Each slot of a motor's stator needs insulation between the copper and the steel. The slot runs through a stack 75 mm long. It is 4.7 mm wide just behind the tooth tips, widens with 20° between its flanks and ends 8.8 mm deeper in a round floor of 3.26 mm radius. Coils enter through the open side, which a separate wedge closes later. Beyond each end of the stack the wires run straight for 3 mm before they turn. The supply is 300 V DC and the winding is switched off at 130 °C. 108,000 are needed a year.

Insulation takes room from the copper, so it has to be thin, and it must survive wires being dragged over it. Class F polyester laminate 0.25 mm thick does both and bears 155 °C. It is cut from sheet on a steel-rule die, a cheap tool, and folded hot over a form so that it keeps its shape.

The section is a U that follows both flanks and the round floor. It stays open toward the bore for the coils, and its edges end at the tooth tips, where the wedge can overlap them.

The liner is 80 mm long, so 2.5 mm stands out at each end of the stack. The wire would otherwise bear on the sharp edge of the last sheet. The cuff stays within the 3 mm where the wires still run straight.

The part in build123d (millimetres):

```python
"""Slot liner."""

from math import cos, radians, sin, tan
from build123d import *

SHEET, SHEETS = 0.5, 150  # electrical steel, insulated on both sides
STACK = SHEET * SHEETS
SLOTS = 18
TOOTH = 4.6
SLOT_FROM = 26.5
SLOT_CENTRE = 32
SLOT_PITCH = 360 / SLOTS
LINER_T, CUFF = 0.25, 2.5
CUT = Mode.SUBTRACT


def polar(r, angle, *z):
    return (r * cos(radians(angle)), r * sin(radians(angle)), *z)


def slot_flank(x, inset=0):
    """Half the width of a slot at x, between teeth with parallel sides."""
    return x * tan(radians(SLOT_PITCH / 2)) - (TOOTH / 2 + inset) / cos(radians(SLOT_PITCH / 2))


def mirrored(half):
    return half + [(x, -y, *r) for x, y, *r in reversed(half)]


def slot_radius(centre, inset=0):
    """Of the circle that touches both flanks of a slot."""
    return centre * sin(radians(SLOT_PITCH / 2)) - TOOTH / 2 - inset


def slot_section(mouth, inset=0, centre=SLOT_CENTRE, way=1):
    """A slot, from one side of its mouth round its floor, which bulges outward (way 1) or inward."""
    r = slot_radius(centre, inset)
    x, y = polar(r, 90 + SLOT_PITCH / 2)
    flanks = mirrored([(centre + x, y), *mouth[::-1]])
    with BuildSketch() as slot:
        with BuildLine():
            Polyline(*flanks)
            ThreePointArc(flanks[-1], (centre + way * r, 0), flanks[0])
        make_face()
    return slot.sketch


def liner_section(inset, start=SLOT_FROM):
    return slot_section([(start, slot_flank(start, inset))], inset)


with BuildPart() as liner:
    with BuildSketch():
        add(liner_section(0))
        add(liner_section(LINER_T), mode=CUT)
    extrude(amount=STACK / 2 + CUFF, both=True)

result = liner.part
```
